Three small drives move the wrist of a prosthetic arm, and each needs its motor barrel closed at the far end by one common piece, 30 a year. Distances count from the drive's output face. The aluminium barrel, 24 mm outside (25 mm on one drive) and 22 mm inside, ends at 29.5 mm. Three 1.5 mm radial pin holes go through its wall at 27.7 mm, 120° apart. The rotor's tail bearing, 7 mm across and 3 mm wide, lies from 26 to 29 mm. Outside, on two of the drives, a ball bearing of 12 mm bore and 4 mm width sits from 31 to 35 mm and carries the far side of the moving fork, with up to 510 N across the axis. On one of the drives a nylon shell 1.8 mm thick, with an 8.2 mm hole, is held against the end by a washer and an M4 screw; its outer face lies at 37.5 mm. On the drive with the 25 mm barrel, a shelf of the forearm's aluminium frame begins 4.5 mm beside the axis and 31.2 mm from the output face. This piece lies in a slot in it, 10 mm wide, which ends at 36 mm with 3.2 mm corner radii.

Everything this piece carries is round and on one axis, so it is turned from 7075-T6, with both bearing seats true to the spigot.

The barrel's wall is only 1 to 1.5 mm, and a press fit would stretch it. The spigot is therefore 21.97 mm, for 0.03 mm of adhesive, and three 1.5 mm radial pins secure the bond. Their holes are reamed 1.49 mm, so the pins stay tight.

Inside, a 7.03 mm seat takes the tail bearing, with a 5.6 mm relief behind it that keeps the turning inner ring free. Outside, a 13.4 mm shoulder touches only the inner ring of the fork's bearing, which is pressed onto a 12.01 mm journal.

The end steps down to an 8 mm stub, 1.5 mm long, which ends at 37.2 mm. The shell is located on the stub and lies against the step. If the stub were as long as the shell is thick, 1.8 mm, the washer would land on it, and a nylon wall that comes out 0.2 mm thin would stay loose by as much. The stub is 0.3 mm shorter than that, so the washer clamps even such a wall. The M4 thread runs through stub and journal. Two of the drives don't use it, but one part then serves all three.

On the drive with the 25 mm barrel, the end of the journal would cut 0.1 mm into the rounded corners of a slot that ends at 36 mm. The frame's designer is therefore asked to mill the slot 0.5 mm longer, to 36.5 mm, which leaves 0.2 mm of air.

CAD program (FreeCAD, mm):

```python
"""Wrist cap."""

import math
import FreeCAD as App
import Part
from FreeCAD import Vector

BEARING_FIT = 0.01
GLUE_GAP = 0.03
BARREL_D = 24
BARREL_BORE = 22
BARREL_END = 29.5
WRIST_CAP_Z = 26
JOURNAL_D = 12
JOURNAL_Z = 31
IDLER_W = 4
STUB_D = 8
SHELL_FACE = 37.5  # the nylon shell's outer face, under the washer
STUB_END = SHELL_FACE - 0.3  # the washer clamps the shell, and doesn't land on the stub
CAP_PIN_Z, CAP_PIN_L, CAP_PIN_ANGLES = 27.7, 3, (80, 200, 320)  # the cap is bonded and pinned, so that the thin barrel is not stretched
WRIST_WALL = 1.8
PIN_SEAT = 1.49


def turned(profile):
    """Revolves corners (diameter, place along the axis) about the Z axis."""
    points = [Vector(d / 2, 0, z) for d, z in profile]
    face = Part.Face(Part.makePolygon(points + points[:1]))
    return face.revolve(Vector(0, 0, 0), Vector(0, 0, 1), 360)


def pin_hole(angle):
    """A pin's hole, from the barrel's outside towards the axis."""
    a = math.radians(angle)
    out = Vector(math.sin(a), math.cos(a), 0)
    return Part.makeCylinder(PIN_SEAT / 2, CAP_PIN_L + 1, out * (BARREL_D / 2) + Vector(0, 0, CAP_PIN_Z), -out)


CAP_PINS = [pin_hole(angle) for angle in CAP_PIN_ANGLES]
WRIST_CAP_PROFILE = [(7.4, WRIST_CAP_Z), (BARREL_BORE - 0.6, WRIST_CAP_Z), (BARREL_BORE - GLUE_GAP, WRIST_CAP_Z + 0.3),
                     (BARREL_BORE - GLUE_GAP, BARREL_END), (BARREL_D, BARREL_END), (BARREL_D, JOURNAL_Z - 0.5), (13.4, JOURNAL_Z - 0.5),
                     (13.4, JOURNAL_Z), (JOURNAL_D + BEARING_FIT, JOURNAL_Z), (JOURNAL_D + BEARING_FIT, JOURNAL_Z + IDLER_W + 0.3),
                     (JOURNAL_D - 0.8, SHELL_FACE - WRIST_WALL), (STUB_D, SHELL_FACE - WRIST_WALL), (STUB_D, STUB_END),
                     (4, STUB_END), (4, WRIST_CAP_Z + 3.5), (5.6, WRIST_CAP_Z + 3.5), (5.6, WRIST_CAP_Z + 3), (7 + GLUE_GAP, WRIST_CAP_Z + 3),
                     (7 + GLUE_GAP, WRIST_CAP_Z + 0.2)]  # seat of bearing 683, M4 thread

result = turned(WRIST_CAP_PROFILE).cut(CAP_PINS)
Part.show(result)
```
